- Braces a fork guide under a steel platform against sideways knocks.
- Datum: the corner where the guide's outer face meets the underside of the end rail.
- The guide is a vertical 6 mm plate that reaches 58 mm down from the datum.
- The rail runs level, outward from the datum. Another plate closes it off 154 mm out.
- Nothing may hang lower than the guide.
- Worst load: a fork drags the 390 kg platform sideways. At a friction of 0.5 that is about 1.9 kN at the guide's lower edge.
- Both neighbours are mild steel, welded and then powder coated.
- Quantity: 160 a year, four on each platform.

The push at the guide's lower edge tries to fold it outward about the rail. A triangular plate in that corner carries the push straight into the rail.

It fills the guide's full 58 mm height and runs 150 mm along the rail, 4 mm short of the plate at the end. If one gusset takes the whole load, the moment is 1900 × 58 = 110,000 N mm. On a 150 × 6 mm root that is 110,000 / 22,500 = 5 MPa, so 6 mm is ample, and it matches the guide for welding.

The outer tip ends in a 3 mm high edge, since a sharp point would burn away under the weld.

It is laser cut from S235 sheet with no bend and no hole. It is small enough to tumble, which breaks its edges before coating.

The model, in CadQuery:

```python
"""Fork gusset. x runs outward from the platform's middle and y up from the floor; the datum is at x = 370, y = 112."""

import cadquery as cq

HALF = 570  # middle to the posts' axes
RAIL = 60
RAIL_TOP = 172
RAIL_BOTTOM = RAIL_TOP - RAIL
POST = 80
CORNER_T = 6
RAIL_END = HALF - POST / 2 - CORNER_T
FORK_X, FORK_BOTTOM, FORK_T = 364, 54, 6

points = [(FORK_X + FORK_T, FORK_BOTTOM), (RAIL_END - 4, RAIL_BOTTOM - 3), (RAIL_END - 4, RAIL_BOTTOM), (FORK_X + FORK_T, RAIL_BOTTOM)]

result = cq.Workplane("XY").polyline(points).close().extrude(FORK_T)
```
